- Joins a 10 mm bore soft hose to a circulator's port, and comes off with a nut.
- Datum: the port's end face, z outward.
- Port: M16 × 1 male. Inside its mouth is a cone seat, 12 mm across at z 0 and 10 mm at z −1.5.
- Union nut: drawn over the hose end of the part before the hose goes on. Its bore is 12 mm, and its inner shoulder presses outward-facing metal at z 3. Its thread leaves 14.9 mm clear.
- The nut's outer face is at z 6.
- Water or glycol, −10 to 100 °C, up to 0.33 bar.
- Two per machine, 4,000 a year.

Metal must seal on metal at one end and grip rubber at the other. The part is turned from 316 bar in one chucking, which keeps cone, collar and barbs in line.

The cone has the seat's slope and runs from 8.8 to 12.8 mm across, so it covers the whole seat. Behind it a 14.6 mm collar ends at z 3, where the nut bears; it just passes the nut's thread.

The tail has a 10 mm shank and three 11 mm crests, 4 mm apart, each sloping toward the tip and square behind. They stretch the hose by 10% and still pass the nut's 12 mm bore. At 0.33 bar the hose is pushed off with only 0.033 × 95 mm² = 3 N.

A 7.5 mm bore leaves 0.85 mm of wall at the tip, which narrows to 9.2 mm to start the hose.

The model, in build123d:

```python
"""Hose barb. For 10 mm hose; z = 0 is the port's end face."""

from build123d import *

PORT_THREAD = 16
UNION_RELIEF = (PORT_THREAD / 2 + 0.15, 1, 3)
BARB_R, BARB_CREST, BARB_ZS, BARB_TIP, BARB_BORE = 5, 5.5, (12, 16, 20), (4.6, 24), 7.5
BARB_HEAD = [(4.4, -2.4), (6.4, 0.6), (7.3, 0.6), (7.3, UNION_RELIEF[2])]  # cone and collar
BARB_TAIL = [*[(r, z) for z in BARB_ZS for r in (BARB_R, BARB_CREST)], BARB_TIP]


def outline(points, plane=Plane.XY):
    """A face through points; a third number is that corner's radius."""
    face = Face(Wire.make_polygon([Vector(*p[:2]) for p in points]))
    for x, y, r in (p for p in points if len(p) == 3):
        face = face.fillet_2d(r, face.vertices().sort_by_distance((x, y, 0))[:1])
    return plane * face


def turned(*points, mode=Mode.ADD):
    """Revolves a profile of (radius, z) about z."""
    revolve(outline(points, Plane.XZ), Axis.Z, mode=mode)


with BuildPart() as barb:
    turned((BARB_BORE / 2, BARB_HEAD[0][1]), *BARB_HEAD, (BARB_R, BARB_HEAD[-1][1]), *BARB_TAIL, (BARB_BORE / 2, BARB_TIP[1]))

result = barb.part
```
